The housing hangs at a robot's forearm tip, stays level and carries the turning tool. Datum: the pivot axis and middle plane; x ahead, y up, z right.

- Pivot: the forearm's eye fills z = ±73. A 45 mm pin and sleeve need support on both sides, with end faces at z = ±137.
- Tool reducer: vertical axis at x = 220, top face at y = -151, 222 mm pilot, nine M8 and two 10 mm dowels on a 184 circle. The dowels' spacing scatters by 0.2.
- Its motor stands 84 to the right, flange at y = -85: 110 pilot, four M8 on 145.
- The motor's 63 mm pinion drives a 111 mm gear on the reducer's axis, in grease. The housing holds that gear's upper bearing, 65 across and 7 high, and above it a 47 mm seal on the tool's 35 mm tube, which passes through.
- Also bolted on: a rotary union over the tube, two M5; a cable shelf on the left, two M6; at the pivot's ends a plate on the left, eight M6 on 82, and an 88 mm cap with a 62 mm spigot on the right, four M5 on 75.
- Levelling rod: a 45 mm pin enters 30 deep from the left at x = 230, y = 175, face z = -156. The rod's force is 4 kN at rest.
- Tool and load 110 kg; 1.5 kN sideways; 1 kN·m about the tool axis.
- Every kilogram here costs payload. 500 a year.

Weight decides the material: A356, sand-cast and treated to T6. A cored casting joins drum, fork and horn without joints.

A drum 240 across and 50 high takes the reducer. Two arms, each 48 thick, rise from it to the pivot ears, and a windowed bridge ties them together. On the left a 32 mm side plate with a window carries the horn for the levelling pin, close to the rod's own plane.

The motor stands on a boss over the drum. Two of the nine reducer screws lie beneath it, in deep counterbores, so the motor is fitted after them.

The reducer's dowels scatter more than two close holes would forgive. One enters a 10.02 hole, the other a slot with 1 mm of travel each way that points at the first. The dowels only locate; the torque passes by friction under the nine screws.

The model, in build123d:

```python
"""Wrist housing."""

import math
from collections import namedtuple
from build123d import *

PITCH = {3: 0.5, 4: 0.7, 5: 0.8, 6: 1, 8: 1.25, 10: 1.5, 12: 1.75, 20: 2.5}
CLEARANCE = {3: 3.2, 4: 4.5, 5: 5.5, 6: 6.6, 8: 9, 10: 11, 12: 13.5, 20: 22}
COUNTERSINK = 2.24  # ISO 10642 head, in diameters
LEAD_IN = 1
DRAFT = 1.5
SEAL_LEAD = 30
PILOT_PLAY, BOND_GAP = 0.2, 0.04  # in large milled pilots; round a bearing ring that is set in retaining compound
ZERO_PIN = 8  # each axis has two reamed holes that line up at its zero, for the mastering pin
Holes = namedtuple("Holes", "at points d depth size tapped blind sink cone reamed", defaults=(0, False, False, None, False, False))
Seat = namedtuple("Seat", "at steps seal", defaults=(0,))  # steps: (diameter, depth from the face); seal: the diameter that takes a lip seal
Strip = namedtuple("Strip", "line thickness radius")  # bent sheet, by the corners of its middle line


def clear(at, points, size, depth, sink=None, cone=False):
    return Holes(at, points, CLEARANCE[size], depth, size, sink=sink, cone=cone)


def tapped(at, points, size, depth, blind=True):
    return Holes(at, points, size, depth, size, tapped=True, blind=blind)


def reamed(at, points, d, depth, blind=False):
    """H7, with a lead-in."""
    return Holes(at, points, d, depth, blind=blind, reamed=True)


def polar(radius, angle):
    return Vector(radius * math.cos(math.radians(angle)), radius * math.sin(math.radians(angle)))


def slope(angle):
    return math.tan(math.radians(angle))


def circle(diameter, count, first=0.0):
    return [tuple(polar(diameter / 2, first + 360 * k / count))[:2] for k in range(count)]


FLIP, UPRIGHT, CENTRE = Rot(180, 0, 0), Rot(-90, 0, 0), [(0, 0)]


def above(z, x=0.0, y=0.0):
    return Pos(x, y, z)


def below(z, x=0.0, y=0.0):
    return Pos(x, y, z) * FLIP


def facing(origin, out, x_dir=(0, 0, 1)):
    return Location(Plane(origin, x_dir=x_dir, z_dir=out))


def radial(radius, angle, z):
    """A place on a drum about z."""
    return facing(polar(radius, angle) + Vector(0, 0, z), polar(1, angle))


def between_cranks(diameter, count, pitch):
    """A hollow reducer's bolt circle: three like groups, one between each two crankshafts."""
    return [tuple(polar(diameter / 2, middle + pitch * (k - (count - 1) / 2)))[:2] for middle in (60, 180, 300) for k in range(count)]


FRONT_PIN = (230, 175)
WRIST_AHEAD, WRIST_DROP = 220, 151  # to the J4 reducer's face
FRONT_ROD_Z = -192
Motor = namedtuple("Motor", "frame length cap flange pilot bolts screw shaft shaft_length key key_depth sleeve grip")
WRIST_MOTOR = Motor(130, 145, 34, 12, 110, 145, 8, 19, 35, 6, 2.8, 38, 25)
Reducer = namedtuple("Reducer", "outside flange bore race top wide disc hole crank module sun planet pins gear_top gear_face")
WRIST_REDUCER = Reducer(222, 14, 184, 164, -15, 12, 7, 78, 20, 1, 71, 43, 52, -16, 8)
WRIST_CARRIER_CIRCLE = 184
WRIST_CARRIER_BOLTS = between_cranks(WRIST_CARRIER_CIRCLE, 3, 30)
WRIST_CARRIER_DOWELS = reamed(above(0), circle(WRIST_CARRIER_CIRCLE, 3)[1:], 10, 11, blind=True)
DOWEL_PLAY, SLOT_TRAVEL = 0.02, 1  # the link slips over one dowel with a reamed hole, and over the other with a slot that has this room each way
Spur = namedtuple("Spur", "module pinion wheel wheel_z sun_z")  # offset stage ahead of a hollow reducer
BASE_SPUR, WRIST_SPUR = Spur(2, 30, 135, (6, 28), (-40, -22)), Spur(1.5, 40, 72, (10, 21), (-25, -15))
BASE_OFFSET, WRIST_OFFSET = (s.module * (s.pinion + s.wheel) / 2 for s in (BASE_SPUR, WRIST_SPUR))
WRIST_BALLS = (50, 65, 7)
WRIST_SEAL = (35, 47, 7)
Pivot = namedtuple("Pivot", "name bore outside width shoulder collar seal seal_width cap cap_height bolts screw end_screw")
SMALL = Pivot("Small", 35, 62, 18, 41, 45, 55, 7, 88, 7, circle(75, 4, 45), 5, 10)  # 32007 tapered roller bearings
EYE_HALF = 28
EYE_GAP = 8
PIN_SOCKET = 30
WRIST_INSIDE = 75
WRIST_OUTSIDE = 137
SMALL_PLATE_BOLTS = circle(82, 8, 22.5)


def cap_taps(seats, pivot):
    return [tapped(seat.at, pivot.bolts, pivot.screw, 2.5 * pivot.screw) for seat in seats]


WRIST_DRUM, WRIST_LOW, WRIST_DECK, WRIST_SEAT, WRIST_PAD, WRIST_PAD_HEIGHT = 240, -155, -105, 66, 136, 30
WRIST_SIDE, WRIST_SIDE_Z = [(95, -20, 22), (150, -122, 24), (276, -106, 40), (285, 95, 24), (*FRONT_PIN, 40)], (-148, -116)
WRIST_WINDOW = [(205, -42, 26), (205, -2, 26)]
WRIST_ARM, WRIST_ARM_Z, WRIST_EAR = [(0, 0, 52), (135, -125, 24), (150, -125, 18), (95, -30, 20)], (84, 132), 57
WRIST_BRIDGE, WRIST_BRIDGE_WINDOWS = [(48, -72, 9), (128, -138, 9)], (84, -102, 34)
HORN_Z, HORN_BOSS = (FRONT_ROD_Z + EYE_HALF + EYE_GAP, -112), 45
J4_AXIS = Pos(WRIST_AHEAD, -WRIST_DROP, 0) * UPRIGHT * Rot(0, 0, -90)  # x points at the motor
J4_MOTOR_AT = J4_AXIS * above(WRIST_SEAT, WRIST_OFFSET) * Rot(0, 0, 180)
WRIST_RECESS = Seat(J4_AXIS * below(WRIST_LOW + WRIST_DROP), [(WRIST_REDUCER.outside + PILOT_PLAY, 4), (142, 27), (WRIST_BALLS[1] + BOND_GAP, 34.2), (58, 36), (WRIST_SEAL[1], 44), (37, 62)], WRIST_SEAL[1])
WRIST_MOTOR_SEAT, WRIST_WELL_BOSS = Seat(J4_MOTOR_AT, [(WRIST_MOTOR.pilot, 6), (66, 59), (42, WRIST_SEAT)]), 88
WRIST_MOTOR_TAPS = tapped(J4_MOTOR_AT, circle(WRIST_MOTOR.bolts, 4, 45), 8, 21)
WRIST_GRIP = 33
WRIST_HOLES = clear(J4_AXIS * above(WRIST_DECK + WRIST_DROP), WRIST_CARRIER_BOLTS[1:-1], 8, WRIST_DECK + WRIST_DROP, sink=(25, WRIST_DECK + WRIST_DROP - WRIST_GRIP))
WRIST_WELL_HOLES = clear(J4_AXIS * above(WRIST_SEAT), [WRIST_CARRIER_BOLTS[0], WRIST_CARRIER_BOLTS[-1]], 8, WRIST_SEAT, sink=(17, WRIST_SEAT - WRIST_GRIP))  # under the motor
WRIST_DOWELS = reamed(J4_AXIS * FLIP, WRIST_CARRIER_DOWELS.points, WRIST_CARRIER_DOWELS.d + DOWEL_PLAY, 16, blind=True)
WRIST_ZERO = reamed(J4_AXIS * radial(WRIST_DRUM / 2, 90, 11), CENTRE, ZERO_PIN, 10, blind=True)  # J4's gauge has two pins: one here, one in the flange below
WRIST_FORK = [Seat(above(WRIST_OUTSIDE), [(SMALL.outside, 35), (SMALL.collar, 70)]), Seat(below(-WRIST_OUTSIDE), [(SMALL.collar, 70)])]
WRIST_PLATE_TAPS = tapped(WRIST_FORK[1].at, SMALL_PLATE_BOLTS, 6, 14)
HORN_SEAT = Seat(below(HORN_Z[0], *FRONT_PIN), [(SMALL.collar, PIN_SOCKET)])
HORN_HOLE = clear(above(HORN_Z[1], *FRONT_PIN), CENTRE, 10, 15)
WRIST_DRESS_TAPS = [tapped(HORN_HOLE.at, circle(66, 8, 22.5), 6, 12), tapped(below(WRIST_SIDE_Z[0], 255, 60), CENTRE, 8, 16)]  # on horn and side, for a user's hose brackets
WRIST_GREASE = tapped(J4_AXIS * radial(WRIST_DRUM / 2, 105, 11), CENTRE, 6, 12)
WRIST_GREASE_WAY = Holes(WRIST_GREASE.at, CENTRE, 5, 50)
WRIST_VENT = tapped(facing((202, WRIST_DECK, -49), (0, 1, 0)), CENTRE, 6, 10)  # lets the air out at the first filling
WRIST_VENT_WAY = Holes(WRIST_VENT.at, CENTRE, 5, 27)
SHELF = Strip([(28, WRIST_SIDE_Z[1] + 2), (-17, WRIST_SIDE_Z[1] + 2), (-17, 8)], 4, 5)  # (y, z)
SHELF_AT = (154, 15)
SHELF_HOLES = clear(above(WRIST_SIDE_Z[1] + SHELF.thickness, *SHELF_AT), [(-11, 0), (11, 0)], 6, SHELF.thickness)
SHELF_TAPS = tapped(below(WRIST_SIDE_Z[0], *SHELF_AT), SHELF_HOLES.points, 6, 32, blind=False)
UNION_FOOT = 6
UNION_AT = J4_AXIS * above(WRIST_DECK + WRIST_DROP)
UNION_HOLES = clear(above(UNION_FOOT), [(-24, 32), (-24, -32)], 5, UNION_FOOT)
UNION_TAPS = tapped(UNION_AT, UNION_HOLES.points, 5, 12)


def rounded_path(points):
    """A closed polygon whose corners (x, y) or (x, y, radius) become (start, middle or None, end)."""
    path = []
    for before, here, after in zip(points[-1:] + points[:-1], points, points[1:] + points[:1]):
        corner = Vector(*here[:2])
        if len(here) < 3:
            path.append((corner, None, corner))
            continue
        back, on = (Vector(*before[:2]) - corner).normalized(), (Vector(*after[:2]) - corner).normalized()
        half = math.acos(back.dot(on)) / 2
        run = here[2] / math.tan(half)
        path.append((corner + back * run, corner + (back + on).normalized() * (here[2] / math.sin(half) - here[2]), corner + on * run))
    return path


def belt_path(circles):
    """The same for a belt laid anticlockwise round circles; a negative radius is a hollow."""
    normals = []
    for (x0, y0, r0), (x1, y1, r1) in zip(circles, circles[1:] + circles[:1]):
        normals.append(math.degrees(math.atan2(y1 - y0, x1 - x0) - math.acos((r0 - r1) / math.hypot(x1 - x0, y1 - y0))))
    path = []
    for (x, y, radius), come, go in zip(circles, normals[-1:] + normals[:-1], normals):
        sweep = (go - come) % 360 - 360 * (radius < 0)
        path.append(tuple(Vector(x, y) + polar(radius, come + sweep * share) for share in (0, 0.5, 1)))
    return path


def face_of(path):
    edges = []
    for (start, middle, end), following in zip(path, path[1:] + path[:1]):
        if middle is not None:
            edges.append(Edge.make_three_point_arc(start, middle, end))
        edges.append(Edge.make_line(end, following[0]))
    face = Face(Wire(edges))
    return face if face.normal_at().Z > 0 else -face


def outline(points):
    return face_of(rounded_path(points))


def belt(circles):
    return face_of(belt_path(circles))


def spun(points):
    """A body of revolution about z from its half section (r, z)."""
    return Solid.revolve(Plane.XZ * outline(points), 360, Axis.Z)


def lean(height):
    return abs(height) * slope(DRAFT)


def barrel(radius, z0, z1, parting, x=0.0, y=0.0):
    """A cast boss, widest at the parting."""
    levels = [z0, *([parting] if z0 < parting < z1 else []), z1]
    return Pos(x, y) * spun([(0, z0), *((radius - lean(z - parting), z) for z in levels), (0, z1)])


def slab(circles, z0, z1, parting, edge=0.0):
    """A cast plate with draft from the parting and rounded edges."""
    with BuildPart() as plate:
        for z in {z0, z1} - {parting}:
            face = Pos(0, 0, parting) * belt(circles)
            extrude(face if z > parting else -face, abs(z - parting), taper=DRAFT)
        if edge:
            fillet([e for e in plate.edges() if any(abs(e.center().Z - z) < 0.01 for z in {z0, z1} - {parting})], edge)
    return plate.part


def prism(circles, z0, z1):
    return Solid.extrude(Pos(0, 0, z0) * belt(circles), (0, 0, z1 - z0))


def oval(at, length, width, depth):
    """The plug that leaves a cored oval opening; it is long in y."""
    return at * prism([(0, (width - length) / 2, width / 2), (0, (length - width) / 2, width / 2)], -depth, depth)


def drilled(*patterns):
    """What the drills take out for hole patterns."""
    tools = []
    for holes in patterns:
        radius, mouth = holes.d / 2, []
        if holes.sink:
            mouth = [(holes.sink[0] / 2, 0), (holes.sink[0] / 2, -holes.sink[1]), (radius, -holes.sink[1])]
        if holes.cone:
            mouth = [(COUNTERSINK * holes.size / 2, 0), (radius, radius - COUNTERSINK * holes.size / 2)]
        if holes.reamed:
            mouth = [(radius + LEAD_IN, 0), (radius, -LEAD_IN)]
        foot = [(0, -holes.depth - 0.3 * holes.d * holes.blind)]
        if holes.tapped and holes.blind:
            core, end = tap_drill(holes.size) / 2, -holes.depth - 3 * PITCH[holes.size]
            foot = [(core, -holes.depth), (core, end), (0, end)]
        tool = spun([(0, 0), *(mouth or [(radius, 0)]), (radius, -holes.depth), *foot])
        tools += [holes.at * Pos(x, y) * tool for x, y in holes.points]
    return tools


def tap_drill(size):
    return math.ceil(round((size - PITCH[size]) * 10, 3)) / 10


def dowel_hole(dowels):
    return dowels._replace(points=dowels.points[:1])


def slot_ends(dowels):
    """The second dowel's slot points at the first: the circles (x, y, radius) at its ends."""
    first, second = (Vector(*point) for point in dowels.points)
    along = (second - first).normalized() * SLOT_TRAVEL
    return [(centre.X, centre.Y, dowels.d / 2) for centre in (second - along, second + along)]


def dowel_seats(dowels):
    """What is cut for a pair of dowels: the hole, the slot and the slot's lead-in."""
    ends = slot_ends(dowels)
    lead_in = Solid.extrude_taper(-belt([(x, y, radius + LEAD_IN) for x, y, radius in ends]), (0, 0, -LEAD_IN), 45)
    return [*drilled(dowel_hole(dowels)), dowels.at * prism(ends, -dowels.depth, 0).fuse(lead_in)]


def led_in(seat):
    """The diameters that have a lead-in: those whose ledge a chamfer mill reaches."""
    return [d for (d, _), (before, _) in zip(seat.steps, [(math.inf, 0), *seat.steps]) if before - d >= 16]


def bored(*seats):
    """What is bored out for seats."""
    tools = []
    for seat in seats:
        contour, z = [(0, 0)], 0
        for diameter, depth in seat.steps:
            lead = LEAD_IN * slope(SEAL_LEAD) if diameter == seat.seal else LEAD_IN * (diameter in led_in(seat))
            contour += [(diameter / 2 + lead, z), (diameter / 2, z - LEAD_IN)] if lead else [(diameter / 2, z)]
            contour.append((diameter / 2, -depth))
            z = -depth
        tools.append(seat.at * spun([*contour, (0, z)]))
    return tools


ON_FLOOR, HANGING = (Align.CENTER, Align.CENTER, Align.MIN), (Align.CENTER, Align.CENTER, Align.MAX)


def wrist_casting(stock=0.0):
    with BuildPart() as wrist:
        add(Pos(WRIST_AHEAD, 0) * UPRIGHT * spun([(0, WRIST_LOW - stock), (WRIST_DRUM / 2, WRIST_LOW - stock), (WRIST_DRUM / 2, WRIST_DECK, 6), (0, WRIST_DECK)]))
        with BuildSketch(Plane(J4_MOTOR_AT * above(stock))):
            RectangleRounded(WRIST_PAD - 4, WRIST_PAD, 16)
        extrude(amount=-WRIST_PAD_HEIGHT - stock)
        with Locations(J4_MOTOR_AT):
            Cylinder(WRIST_WELL_BOSS / 2, WRIST_SEAT, align=HANGING)
        add(prism(WRIST_BRIDGE, -WRIST_ARM_Z[0] - 10, WRIST_ARM_Z[0] + 10))
        x, y, z = WRIST_BRIDGE_WINDOWS
        for side in (-1, 1):
            add(oval(facing((x, y, side * z), polar(1, 50)), 60, 40, 12), mode=Mode.SUBTRACT)
            add(slab(WRIST_ARM, side * WRIST_ARM_Z[0], side * WRIST_ARM_Z[1], side * (WRIST_ARM_Z[0] + 12), 8))
            add(barrel(WRIST_EAR, *sorted((side * WRIST_INSIDE, side * (WRIST_OUTSIDE + stock))), side * WRIST_INSIDE))
        add(slab(WRIST_SIDE, *WRIST_SIDE_Z, WRIST_SIDE_Z[1] - 9, 6))
        add(slab(WRIST_WINDOW, WRIST_SIDE_Z[0] - 1, WRIST_SIDE_Z[1] + 1, WRIST_SIDE_Z[0] - 1), mode=Mode.SUBTRACT)
        add(barrel(HORN_BOSS, HORN_Z[0] - stock, HORN_Z[1], HORN_Z[1], *FRONT_PIN))
        with Locations(WRIST_HOLES.at), Locations(*WRIST_HOLES.points):  # room for the screw driver
            Cylinder(WRIST_HOLES.sink[0] / 2 + 2, 90, align=ON_FLOOR, mode=Mode.SUBTRACT)
    return wrist.part


with BuildPart() as wrist:
    add(wrist_casting())
    add(bored(WRIST_RECESS, WRIST_MOTOR_SEAT, HORN_SEAT, *WRIST_FORK), mode=Mode.SUBTRACT)
    add(drilled(WRIST_HOLES, WRIST_MOTOR_TAPS, WRIST_PLATE_TAPS, HORN_HOLE, SHELF_TAPS, WRIST_GREASE, WRIST_VENT, *cap_taps(WRIST_FORK[:1], SMALL)), mode=Mode.SUBTRACT)
    add(drilled(WRIST_GREASE_WAY, WRIST_VENT_WAY, WRIST_WELL_HOLES, WRIST_ZERO, UNION_TAPS, *WRIST_DRESS_TAPS), mode=Mode.SUBTRACT)
    add(dowel_seats(WRIST_DOWELS), mode=Mode.SUBTRACT)

result = wrist.part
```
